A pipe cutter's blade swings on this bolt between the two cheeks of a light-alloy body. The user removes the bolt to change the blade.

- Hole through both cheeks 8 mm; blade 3 mm thick with an 8.1 mm eye, midway between them.
- Near cheek: a recess 3.5 mm deep and 13.8 mm across, with one flat 5.4 mm from the axis. Nothing may stand out of it.
- From the recess floor to the far cheek's outer face: 19.0 mm. Up to 12 mm is free beyond that face.
- Load across the axis at the blade: 5.7 kN, shared by the cheeks.
- Tightening must never pinch the blade, and one spanner must be enough.
- Wet and dusty sites; 50,000 a year.

The awkward demand is a tight joint that leaves the blade free. I make the shank 19.2 mm long, 0.2 mm more than the body measures from the recess floor to the far cheek's outer face. An M6 lock nut then clamps its washer against the shank's shoulder and not against the cheeks.

The shank is 7.9 mm across. In double shear it sees 5.7 kN / (2 × 49 mm²) = 58 MPa, and the blade's eye bears on it at 5.7 kN / (3 × 7.9 mm) = 240 MPa. That calls for a hardened bolt: 23MnB4, cold headed, thread rolled, hardened to class 10.9 and blackened.

The head is 13 mm across and 3.2 mm high. With its 0.2 mm of end play the bolt can slide towards the near side, and a head as high as the recess is deep, 3.5 mm, would then stand 0.2 mm out of it, which is not allowed. At 3.2 mm the head stays 0.1 mm inside the recess. A flat 5 mm from the axis keys it there, and only the nut needs a spanner. The M6 end is 10.5 mm long, enough for washer and nut, with a chamfer to start the thread.

CAD program (OpenSCAD, mm):

```openscad
// Blade bolt.

$fn = 96;

BODY_HALF = 12.5;
DISH_DEPTH = 2.5;  // the hollow round the blade bolt
RECESS_DEPTH = 3.5;  // in the near cheek; the head is lower by more than the end play, and never stands out
BOLT_D = 7.9;
HEAD_D = 13;
HEAD_H = 3.2;
HEAD_FLAT = 5;
FLAT_ANGLE = 20;
THREAD = 6;  // M6; its ISO 7040 nut locks the washer against the shank, and cannot pinch the blade
THREAD_L = 10.5;
END_PLAY = 0.2;
SHANK_L = 2 * BODY_HALF - RECESS_DEPTH - DISH_DEPTH + END_PLAY;
CHAMFER = 0.6;
eps = 0.01;

// The bolt's head, seen along the bolt.
module d_shape() {
    difference() {
        circle(d = HEAD_D);
        rotate(FLAT_ANGLE)
            translate([HEAD_FLAT, -HEAD_D / 2])
                square(HEAD_D);
    }
}

module bolt() {
    linear_extrude(HEAD_H)
        d_shape();

    // shank and thread
    rotate_extrude()
        polygon([
            [0, -(SHANK_L + THREAD_L)],
            [THREAD / 2 - CHAMFER, -(SHANK_L + THREAD_L)],
            [THREAD / 2, -(SHANK_L + THREAD_L) + CHAMFER],
            [THREAD / 2, -SHANK_L],
            [BOLT_D / 2, -SHANK_L],
            [BOLT_D / 2, eps],
            [0, eps]
        ]);
}

bolt();
```
